In a motor-driven crimping head, this die presses an indent into bare terminals of 1.5 to 10 mm². Distances are in mm from its seat, and x runs from the die screw's axis back toward the jaw pivot at x 31.

- Seat: from x −17 to 13.5 only, with notches R5, 0.8 deep, at x −8.5 and 4.5.
- Slot for the die: 4 wide, with a round end that starts at x 13.75. A 3.97 screw shank crosses it at x 0, 5 from the seat.
- Lower die: reaches x 17.5. Its seat is 12 from this one when shut, and its top stands 8.5 above that seat. Nests at x −11, −5, 2, 11 are 3.4, 4, 5.4, 7 wide, with round bottoms 3.58, 3.3, 2.73, 2.13 above it.
- Metal left under the indent: 2, 2.4, 3.2, 4.
- Jaw torque: 394 N m, also on an empty stroke; about 510 on a wrong lug.
- Yearly: 1,500, among 21,000 similar dies.

Four punches stand in a row, each 0.2 mm narrower than its nest and ending in a half-round nose that makes the indent. The nose's radius is a quarter of the nest's width.

The nose and the shoulders behind it are the most heavily loaded places. On a wrong lug in the 10 mm² nest, 20 mm from the pivot, the jaw can press with 510 / 20 = 25.5 kN. The nose is 3.5 mm wide and 10 mm long at its root, so it bears about 730 N/mm². The shoulders bear more: the seat is 10 − 4 = 6 mm wide under them and ends 2.5 mm behind the nose's middle, so at best 5 mm of its length shares the load, at 25,500 / (5 × 6) = 850 N/mm². That calls for hardened 42CrMo4. The quantity pays for investment-cast blanks, which are milled, hardened and ground before the punches are wire-cut. The punches' roots are rounded to 0.4 mm.

The die's last 4 mm overhang the seat. If they met the lower die on an empty stroke, they would be bent with nothing behind them. From the middle of the last punch backward, the face therefore stands 0.3 mm lower, and the dies close on the lands over the seat.

A 3.9 mm tongue, its middle 2.5 mm forward of the screw, stops a reversed die from taking its screw.

CAD program (CadQuery, mm):

```python
"""Bare upper die."""

import cadquery as cq

LOWER_SEAT = -10
UPPER_SEAT = 2
SEAT_NOTCHES, NOTCH_R, NOTCH_DEPTH = (-39.5, -26.5), 5, 0.8  # for the dies' ribs; shallow, to spare the jaws' tension faces
DIE_AT, DIE_L, DIE_W, DIE_FRONT = -31, 35, 10, -15
TONGUE_T = 3.9
TONGUE_H = 11.5
DIE_SCREW_DROP = 5
TONGUE_SLOT, TONGUE_RELIEF = (4.5, 4), (0.4, 1.8)  # high and wide: the screw's shank locates the die fore and aft, and its shoulders bear the load
NOTCH_PLAY = 0.2
DIE_SHUT = UPPER_SEAT - LOWER_SEAT  # between the seats
DIE_H, NEST_H, NEST_R, DIE_PLAY = 8.5, 5, 0.4, 0.1
DIE_RELIEF = 0.3  # an upper die's heel overhangs the seat, so it stands back behind the last nest and the dies shut on the lands before it
TONGUE_L = 32
TONGUE_SHIFT = 2.5
NESTS = [(-11, 3.4, 2), (-5, 4, 2.4), (2, 5.4, 3.2), (11, 7, 4)]  # each nest's place and width, and the metal left under its indent: 1.5, 2.5, 6, 10 mm2


def punch_level(w, h):
    """Above the lower seat: where a nest's walls begin to flare and its punch's flanks end; the nose reaches w / 4 further."""
    return NEST_H + h / 2 + w / 8


def die_tongue():
    fore, back = -TONGUE_L / 2 - TONGUE_SHIFT, TONGUE_L / 2 - TONGUE_SHIFT
    tongue = (
        cq.Workplane("XY")
        .polyline([(fore, 0), (fore, -5), (-8, -TONGUE_H), (back, -TONGUE_H), (back, 0)])
        .close()
        .extrude(TONGUE_T / 2, both=True)
        .edges("|Z and <Y")
        .fillet(3)
        .edges(cq.selectors.NearestToPointSelector((fore, -5, 0)))
        .fillet(2)
    )
    slot = (
        cq.Workplane("XY")
        .center(0, -DIE_SCREW_DROP)
        .slot2D(*TONGUE_SLOT, angle=90)
        .extrude(TONGUE_T, both=True)
    )
    # grinding reliefs under the shoulders
    reliefs = (
        cq.Workplane("YZ")
        .center(-sum(TONGUE_RELIEF) / 2, 0)
        .pushPoints([(0, -(TONGUE_T + 0.6) / 2), (0, (TONGUE_T + 0.6) / 2)])
        .circle((TONGUE_RELIEF[1] - TONGUE_RELIEF[0]) / 2)
        .extrude(DIE_L, both=True)
    )
    return tongue.cut(slot).cut(reliefs)


def die_ribs():
    """They lie in the seat's notches, and bring the tongue's slot before its screw."""
    below_seat = cq.Workplane("XY").center(0, -NOTCH_R / 2).rect(DIE_L, NOTCH_R).extrude(DIE_W / 2, both=True)
    return (
        cq.Workplane("XY")
        .pushPoints([(x - DIE_AT, NOTCH_R - NOTCH_DEPTH) for x in SEAT_NOTCHES])
        .circle(NOTCH_R - NOTCH_PLAY)
        .extrude(DIE_W / 2, both=True)
        .intersect(below_seat)
    )


def punch_row(nests):
    """The body of the die, with its punches; the seat is y = 0 and the working side +y."""
    land, heel = DIE_SHUT - DIE_H - DIE_PLAY, nests[-1][0]
    row = (
        cq.Workplane("XY")
        .polyline([
            (DIE_FRONT, 0),
            (DIE_L / 2, 0),
            (DIE_L / 2, land - DIE_RELIEF),
            (heel, land - DIE_RELIEF),
            (heel, land),
            (DIE_FRONT, land),
        ])
        .close()
        .extrude(DIE_W / 2, both=True)
    )
    for x, w, h in nests:
        height = DIE_SHUT - punch_level(w, h)
        row = row.union(
            cq.Workplane("XY")
            .center(x, height / 2)
            .rect(w - 2 * DIE_PLAY, height)
            .extrude(DIE_W / 2, both=True)
        )
    # the corners between punches and lands
    row = (
        row.edges("|Z")
        .edges(cq.selectors.BoxSelector(
            (DIE_FRONT + 1, land - DIE_RELIEF - 0.01, -1),
            (DIE_L / 2 - 1, land + 0.01, 1),
        ))
        .fillet(NEST_R)
    )
    for x, w, h in nests:
        row = row.union(
            cq.Workplane("XY")
            .center(x, DIE_SHUT - punch_level(w, h))
            .circle(w / 4)
            .extrude(DIE_W / 2, both=True)
        )
    return row


result = punch_row(NESTS).union(die_tongue()).union(die_ribs())
```
